Needed: 4,000 tyres a year for the driven wheels of a 380 g rover that runs on table tops and smooth floors and climbs 10 degree ramps. The plastic rim is 44.4 mm in diameter and 16 mm wide, with fine ribs round it, and its sides are free for a tyre down to a radius of 16 mm. The axle must ride about 25 mm above the floor. The chassis edge is 13.8 mm inboard of the rim's middle. Each tyre carries up to 1.9 N and pushes with 0.47 N on the ramp. Pupils fit it by hand, without glue, and it must not walk off the rim when the rover spins on the spot.

Without glue, the tyre has to hold itself on. It wraps the rim and both its sides with 2 mm flanks that reach in to a 16 mm radius, so it can't walk off sideways. To go on, that 32 mm opening must stretch over the 44.4 mm rim, by 39%. Silicone does this easily and grips smooth floors, so the tyre is pressed in silicone and peeled off its core the same way.

The bore is moulded at 43.6 mm, 0.8 mm under the rim, which keeps it tight on the ribs. The outside is 50 mm in diameter and 20 mm wide, leaving 3.8 mm to the chassis.

The tread stands 0.5 mm high: three rows of 24 hexagons, 5.8 mm across flats, with the outer rows offset by half a pitch. Round studs sit on the shoulders, which have 2 mm radii. On the ramp the tyre needs a friction of 0.47 / 1.9 = 0.25 at full load, and more when less weight rests on it.

The part in CadQuery (millimetres):

```python
"""Tyre. A shell that wraps the rim and both its sides, with three rows of hexagons and studs on the shoulders."""

import math

import cadquery as cq

WHEEL_R, WHEEL_W, TYRE_WALL = 25.0, 20.0, 2.0
HUB_W = WHEEL_W - 2 * TYRE_WALL
RIM_R = 22.2
DISH_R = 16.0
DISH_ROUND = 0.8
TREAD_H, TREAD_COUNT, TREAD_ROW, TREAD_FLATS = 0.5, 24, 5.4, 5.8
STUD_D, STUD_Z, SHOULDER_R = 2.4, 8.2, 2.0
TYRE_STRETCH = 0.4  # on the radius

half, carcass, bore = WHEEL_W / 2, WHEEL_R - TREAD_H, RIM_R - TYRE_STRETCH
hexagon_d = TREAD_FLATS / math.cos(math.radians(30))  # over the corners

# one pitch of the pattern
radial = cq.Plane(origin=(carcass - 1, 0, 0), xDir=(0, 0, 1), normal=(1, 0, 0))  # local x runs along the axle
middle = cq.Workplane(radial).polygon(6, hexagon_d).extrude(2)
studs = cq.Workplane(radial).pushPoints([(STUD_Z, 0), (-STUD_Z, 0)]).circle(STUD_D / 2).extrude(2)
sides = (
    cq.Workplane(radial)
    .pushPoints([(TREAD_ROW, 0), (-TREAD_ROW, 0)])
    .polygon(6, hexagon_d)
    .extrude(2)
    .rotate((0, 0, 0), (0, 0, 1), 180 / TREAD_COUNT)
)
envelope = (
    cq.Workplane("XZ")
    .moveTo(bore, -half)
    .lineTo(WHEEL_R - SHOULDER_R, -half)
    .tangentArcPoint((SHOULDER_R, SHOULDER_R))
    .lineTo(WHEEL_R, half - SHOULDER_R)
    .tangentArcPoint((-SHOULDER_R, SHOULDER_R))
    .lineTo(bore, half)
    .close()
    .revolve(360, (0, 0, 0), (0, 1, 0))
)
tread = middle.union(studs).union(sides).intersect(envelope)

tyre = (
    cq.Workplane("XZ")
    .moveTo(DISH_R, -HUB_W / 2)
    .lineTo(DISH_R, -half + DISH_ROUND)
    .tangentArcPoint((DISH_ROUND, -DISH_ROUND))
    .lineTo(carcass - SHOULDER_R, -half)
    .tangentArcPoint((SHOULDER_R, SHOULDER_R))
    .lineTo(carcass, half - SHOULDER_R)
    .tangentArcPoint((-SHOULDER_R, SHOULDER_R))
    .lineTo(DISH_R + DISH_ROUND, half)
    .tangentArcPoint((-DISH_ROUND, -DISH_ROUND))
    .lineTo(DISH_R, HUB_W / 2)
    .lineTo(bore, HUB_W / 2)
    .lineTo(bore, -HUB_W / 2)
    .close()
    .revolve(360, (0, 0, 0), (0, 1, 0))
)
blocks = [
    block
    for i in range(TREAD_COUNT)
    for block in tread.rotate((0, 0, 0), (0, 0, 1), i * 360 / TREAD_COUNT).solids().vals()
]

result = cq.Workplane(obj=tyre.val().fuse(*blocks).clean())
```
